In a pipe crawler, this part links the chassis to a track and steers the track's angle as its arms drop.

- Upper pivot, on the chassis: the datum. Lower pivot, on the track: 39 mm outward and 58 mm down when the track is level.
- Both pivots are 11.94 mm sleeves with a 17 mm flange outside. Behind the part stand a 20 mm post above and an ear of 9 mm radius below.
- Each sleeve is cut 0.3 mm shorter than this part is thick, so its M8 screw clamps the joint once the angle is set.
- Load: 670 N along the line of the pivots, pushing.
- It stands at the outside, in gritty water, and is loosened and reset for each pipe size.
- One a side, 80 a year.

The pivots are √(39² + 58²) = 69.9 mm apart and the load runs straight between them, so a plain flat bar with two holes is enough.

It is 8 mm thick and 18 mm wide with round ends. The load pushes, so it runs from sleeve to sleeve through the full bar: 670 N on 18 × 8 = 144 mm² is 4.7 MPa. Each sleeve presses on its hole with 670 / (11.94 × 7.7) = 7.3 MPa. The 12 mm holes leave 3 mm of metal on each side, 2 × 3 × 8 = 48 mm², which only a pull would load; one of 670 N would give 14 MPa. The width gives the 17 mm flange a full seat, and the round end matches the ear's 9 mm radius.

Clamping and resetting rub the faces each time, and would wear through a coating. Stainless 316 needs none. The bar is milled from flat stock, with both holes bored in one clamping to keep their distance. Both faces are alike, so it fits either side of the crawler.

CAD program (build123d, mm):

```python
"""Strut, drawn lying flat: the upper pivot is at the origin, x runs to the lower pivot, and z from the post and ear toward the sleeves' flanges.
STRUT_TOP and STRUT_FOOT are the pivots' places on the crawler with its track level, as (outward, up)."""

import math
from build123d import *

X, Y, Z = Vector(1, 0, 0), Vector(0, 1, 0), Vector(0, 0, 1)
STRUT_TOP = (75, 113)
STRUT_FOOT = (114, 55)
STRUT_T = 8
STRUT_W = 18


def at(point, way=Z, across=None):
    """A place whose z points along way."""
    return Location(Plane(tuple(point), x_dir=across, z_dir=way))


def polar(r, degrees):
    return r * math.cos(math.radians(degrees)), r * math.sin(math.radians(degrees))


def wrapped(circles):
    """The outline of a band laid anticlockwise round circles (u, v, r)."""
    ends = []
    for (u0, v0, r0), (u1, v1, r1) in zip(circles, circles[1:] + circles[:1]):
        out = math.degrees(math.atan2(v1 - v0, u1 - u0) - math.acos((r0 - r1) / math.hypot(u1 - u0, v1 - v0)))
        ends.append((out, Vector(u0, v0) + Vector(polar(r0, out)), Vector(u1, v1) + Vector(polar(r1, out))))
    with BuildSketch() as sketch:
        with BuildLine():
            for k, (u, v, r) in enumerate(circles):
                before, after = ends[k - 1], ends[k]
                ThreePointArc(before[2], Vector(u, v) + Vector(polar(r, before[0] + (after[0] - before[0]) % 360 / 2)), after[1])
                Line(after[1], after[2])
        make_face()
    return sketch.sketch.face()


def slab(face, axis, span, mode=Mode.ADD):
    """Extrudes an outline from span[0] to span[1] along x (drawn as y, z), y (drawn as x, z) or z."""
    plane = Plane.YZ.offset(span[0]) if axis is X else Plane.XZ.offset(-span[0]) if axis is Y else Plane.XY.offset(span[0])
    return extrude(plane * face, span[1] - span[0], dir=axis, mode=mode)


def sink(points, way, profile):
    """Holes of a profile of (diameter, depth), at points of a face that looks along way."""
    tool = Solid.revolve(Plane.XZ * Face(Wire.make_polygon([(0, -profile[0][1]), *[(d / 2, -z) for d, z in profile], (0, -profile[-1][1])])), 360, Axis.Z)
    add([tool.moved(at(p, way)) for p in points], mode=Mode.SUBTRACT)


def drill(points, way, d, depth):
    sink(points, way, [(d, 0), (d, depth)])


length = math.dist(STRUT_TOP, STRUT_FOOT)
with BuildPart() as p:
    slab(wrapped([(0, 0, STRUT_W / 2), (length, 0, STRUT_W / 2)]), Z, (0, STRUT_T))
    drill([(0, 0, STRUT_T), (length, 0, STRUT_T)], Z, 12, STRUT_T)

result = p.part
```
